Two circuit boards in a motor drive lie in front of its live power parts. They need a carrier that also screens them from the switching below.

Datum: x from the drive's middle, y from the boards' middle line, z from the tops of four earthed posts.

- The posts have M4 threads at x = ±130, y = ±48.
- Boards, 110 mm long in y, have their undersides at z = 10. Their M3 screws are at y = ±49, at x = -117, -61, -47, 35 and 117.
- Live screw heads reach z = -5.8. Live conductors stand at y = -70 and y = 69. Each needs 5.5 mm of air.
- The housing's walls are at x = ±146. A flat ribbon rises at x = 127.5, y = 8.
- Wiring is tied along the lower edge at x = -42, 0, 22 and 56. Bundles cross that edge at x = 90 and 116, and the upper edge at x = -89.
- Air is an estimated 70 °C.
- 4,000 carriers a year.

Screening calls for an unbroken metal sheet joined to earth. I use 1.5 mm galvanised steel, cut by laser and folded; its bare zinc rests directly on the earthed posts.

The sheet lies on the post tops, which keeps its underside 5.8 mm from the live screw heads. Any fold must therefore go upward. Two lips, 14 mm high, run along the edges at y = ±62. They stiffen the sheet between its posts, and stay 8 and 7 mm from the live conductors below and above. The boards end 5.5 mm inside them.

The lips also hold the wiring. They have 4 mm holes at z = 9: one where a bundle runs along the lip, and two, 9 mm apart, where it crosses.

The sheet is 248 mm wide, and only four ears, each 16 mm wide, reach out to the posts. Between the ears, 22 mm stays open to each wall for the ribbon and wires.

Ten 4.2 mm holes take pressed-in pillars for the boards.

The model, in FreeCAD:

```python
"""Card tray. Here y counts from the drive's lower rim, so the boards' middle line lies at y = 343."""

import FreeCAD as App
import Part
from FreeCAD import Vector

CLEAR = {3: 3.4, 4: 4.5, 5: 5.5, 6: 6.6}  # clearance holes
STANDOFF_HOLE = 4.2
SHEET_T = 1.5
TRAY_Y, TRAY_HALF, TRAY_WAIST, TRAY_LIP = (281, 405), 138, 124, 14
TIE_HOLE, TIE_HOLE_Z, TIE_SPAN = 4, 9, 9  # one hole for a bundle along a lip, two for one across it
LIP_TIES = (-42, 0, 22, 56)
SENSOR_WIRES_X = 90
FAN_CABLE_X = 116
GATE_WIRES_X = -89
TRAY_POSTS, TRAY_EAR_W = [(s * 130, y) for y in (295, 391) for s in (-1, 1)], 16
POWER_CARD_AT = (35, 343)
POWER_CARD_HOLES = [(x, y) for x in (-82, 0, 82) for y in (-49, 49)]
INRUSH_AT = (-89, 343)
INRUSH_HOLES = [(x, y) for x in (-28, 28) for y in (-49, 49)]


def shifted(points, by):
    return [(x + by[0], y + by[1]) for x, y in points]


def trough(inset, radius):
    """Block as wide as the waist, inset from the tray's lips and floor, with its two long bottom edges rounded."""
    block = Part.makeBox(2 * TRAY_WAIST, high - low - 2 * inset, TRAY_LIP - inset,
                         Vector(-TRAY_WAIST, low + inset, inset))
    bends = [e for e in block.Edges
             if abs(e.CenterOfMass.x) < 0.01 and abs(e.CenterOfMass.z - inset) < 0.01]
    return block.makeFillet(radius, bends)


def ear_strip(y):
    """Flat strip across the tray, with an ear at each end."""
    strip = Part.makeBox(2 * TRAY_HALF, TRAY_EAR_W, SHEET_T, Vector(-TRAY_HALF, y - TRAY_EAR_W / 2, 0))
    corners = [e for e in strip.Edges if abs(e.CenterOfMass.z - SHEET_T / 2) < 0.01]
    return strip.makeFillet(3, corners)


def floor_holes(points, diameter):
    return [Part.makeCylinder(diameter / 2, 3 * SHEET_T, Vector(x, y, -SHEET_T)) for x, y in points]


CARD_STANDOFFS = shifted(POWER_CARD_HOLES, POWER_CARD_AT) + shifted(INRUSH_HOLES, INRUSH_AT)

low, high = TRAY_Y
tray = trough(0, 2 * SHEET_T).cut(trough(SHEET_T, SHEET_T))
tray = tray.multiFuse([ear_strip(y) for _, y in TRAY_POSTS[::2]]).removeSplitter()  # wires pass between the ears

holes = floor_holes(TRAY_POSTS, CLEAR[4]) + floor_holes(CARD_STANDOFFS, STANDOFF_HOLE)
for y, pairs, singles in ((low, (SENSOR_WIRES_X, FAN_CABLE_X), LIP_TIES), (high, (GATE_WIRES_X,), ())):
    for x in (*(pair + s * TIE_SPAN / 2 for pair in pairs for s in (-1, 1)), *singles):
        holes.append(Part.makeCylinder(TIE_HOLE / 2, 4 * SHEET_T, Vector(x, y - 2 * SHEET_T, TIE_HOLE_Z), Vector(0, 1, 0)))

result = tray.cut(holes)
Part.show(result)
```
